Five equal posts carry the upper deck of a mobile robot over an open slot, in which a laser scanner looks round.

1. They stand between two flat steel plates, 41.7 mm apart. The upper one is painted.
2. At four of them, two M6 bolts 18 mm apart run from plate to plate and pull with 5 kN each. The bolts must be out of sight of the scanner.
3. The fifth has no bolts. Six leads, 7, 4.5, 4.5, 4, 4 and 3 mm thick, pass up through it.
4. Two of the bolted posts are centred 166 mm from the scanner's axis, with their bolts side by side as the scanner sees them. The fifth post is centred 158 mm from it, with a narrow side toward it. Each may hide 14° at most.
5. Deck, full tank and a leaning person can put 1 kN on one post.
6. The slot gets damp and is wiped with disinfectant.

That makes 2,500 a year.

Bolts and leads both want a hollow post, so it is a piece of rectangular tube. The outside is 20 × 30 mm with a 2 mm wall. Inside, 16 × 26 mm takes two M6 bolts at 18 mm pitch, which need 24 mm, and the six leads fill only a quarter of it.

Seen from the scanner, the near face of a post at 166 mm is 30 mm wide at 156 mm, which hides 11° of the 14° allowed. The fifth shows 20 mm at 143 mm, which hides 8°.

The wall's section is 179 mm². Two bolts and the load press it with 11 kN, or 61 MPa, which is low for 6063-T6.

Each post is just sawn to 41.7 mm and deburred inside and out, as a burr would nick the leads or crush under the bolts' pull; the number a year suits a stop on the saw, and equal lengths keep the deck from rocking. The sides are powder coated against the damp. The ends are masked, and the upper plate must be too where posts and bolt heads press on it, because paint under a clamped joint creeps and lets the bolts go slack. Bare steel would rust there, so the upper plate must be zinc plated before it is painted. The model still lacks both the masking and the zinc plating of that plate.

The fifth post is bonded to the lower plate with epoxy, in line with the hole for the leads, before they are drawn through. Without the bond, only the plastic shell on the lower plate would hold it sideways, by an opening with 0.8 mm of play all round: cut 0.1 mm short, the post would be loose between the plates, and could rattle and rub the leads. It is bonded before the shell is lowered over it, as epoxy squeezed out into that opening would stick the shell down. What is squeezed out is wiped off while wet, as a hard bead wider than the play would hold the shell up.

The part in CadQuery (millimetres):

```python
"""Deck post. The fifth, which has no bolts, is bonded to the lower plate."""

import cadquery as cq

BASE_TOP = 336
BASE_WALL = 2.7  # as formed
TOP_T = 6.35
TOP_Z = BASE_TOP - BASE_WALL - TOP_T
POST_W, POST_L, POST_WALL, POST_R = 20, 30, 2, 2.5
DECK_Z = 375
POST_H = DECK_Z - TOP_Z - TOP_T

bore = (
    cq.Workplane("XY")
    .rect(POST_W - 2 * POST_WALL, POST_L - 2 * POST_WALL)
    .extrude(POST_H)
    .edges("|Z")
    .fillet(POST_R - POST_WALL)
)

post = (
    cq.Workplane("XY")
    .rect(POST_W, POST_L)
    .extrude(POST_H)
    .edges("|Z")
    .fillet(POST_R)
    .cut(bore)
)

result = post
```
